A battery box that works under water in swimming pools is closed from below by a screwed cover. This part seals the joint.

- The cover has a closed groove, 2.3 mm deep and 3.9 mm wide. Its inner wall follows a rectangle of 77.5 x 254.5 mm with corner radius 6.25.
- The box closes the groove with a flat moulded face. Cover and box touch outside the groove, so its depth is fixed.
- Chlorinated water at up to 0.3 bar acts from outside; inside is air.
- The joint is opened for battery changes, and the seal must stay in its groove when the cover is lifted out.
- Both faces are plastic and held by spaced screws, so the closing force should be low.
- 20,000 a year.

A round cord needs little force to start closing, and has no right way up. It is moulded 3 mm thick and is 2.95 mm once stretched round the groove's inner wall, so in a 2.3 mm groove it is squeezed by 22%, enough to follow small waves in moulded faces. Its stretched section of 6.86 mm² fills 76% of the groove's 9.0 mm², so the rubber has room to spread and the cover can close fully.

The water pushes the cord inward. In the groove its centre line is therefore 80.5 x 257.5 mm with corners of 7.75 mm, so that it lies against the groove's inner wall from the start and isn't stretched or shifted by pressure. A ring moulded to that size would be just as large as the wall and wouldn't grip it, so it could drop out when the box is turned over and the cover lifted off with its groove facing down. The ring is therefore moulded 3% smaller, with a centre line of 78.1 x 249.8 mm and corners of 7.5 mm: stretched round the wall it stays in place.

EPDM stands chlorinated water and recovers well after long compression. A soft grade, 50 Shore, keeps the screw load low. The ring is compression moulded in one closed piece, so there is no glued joint to leak. The mould parts where the cord doesn't seal.

The model, in build123d:

```python
"""Gasket. A round cord of 50 Shore, squeezed 22%. It is drawn as moulded, before the groove's inner wall stretches it."""

import math
from build123d import *

BOX_X = 42.5
BOX_Y = 131
BOX_WALL = 3.5
BOX_R = 10
CORD_D = 3
MOULDED = 0.97  # the ring's size as moulded, to that in the groove; its stretch keeps it there when the cover is lifted out


def oblong(x0, x1, y0, y1, r=0.0):
    return [(x0, y0, r), (x1, y0, r), (x1, y1, r), (x0, y1, r)]


def centred(x, y, r=0.0):
    return oblong(-x, x, -y, y, r)


def outline(corners, z=0.0, inset=0.0):
    """A closed wire through corners (x, y, radius), anticlockwise, moved inward by inset."""
    points, bends = [Vector(x, y, z) for x, y, _ in corners], []
    for k, p in enumerate(points):
        a, b = (p - points[k - 1]).normalized(), (points[(k + 1) % len(points)] - p).normalized()
        turn = math.atan2(a.cross(b).Z, a.dot(b))
        inward = Vector(-a.Y - b.Y, a.X + b.X).normalized()
        p, way = p + inward * (inset / math.cos(turn / 2)), math.copysign(1, turn)
        r = max(corners[k][2] - way * inset, 0.2) if corners[k][2] else 0
        reach = r * math.tan(abs(turn) / 2)
        bends.append((p - a * reach, p + inward * (way * r * (1 / math.cos(turn / 2) - 1)), p + b * reach))
    edges = []
    for (start, middle, end), following in zip(bends, bends[1:] + bends[:1]):
        if (end - start).length > 1e-6:
            edges.append(Edge.make_three_point_arc(start, middle, end))
        if (following[0] - end).length > 1e-6:
            edges.append(Edge.make_line(end, following[0]))
    return Wire(edges)


BOX_PLAN = centred(BOX_X, BOX_Y, BOX_R)
CORD_INSET = BOX_WALL + 0.25 - CORD_D / 2  # the water presses it against the groove's inner wall

path = outline([tuple(MOULDED * v for v in corner) for corner in BOX_PLAN], 0, MOULDED * CORD_INSET)
with BuildPart() as gasket:
    with BuildSketch(Plane(path @ 0, z_dir=path % 0)):
        Circle(CORD_D / 2)
    sweep(path=path)

result = gasket.part
```
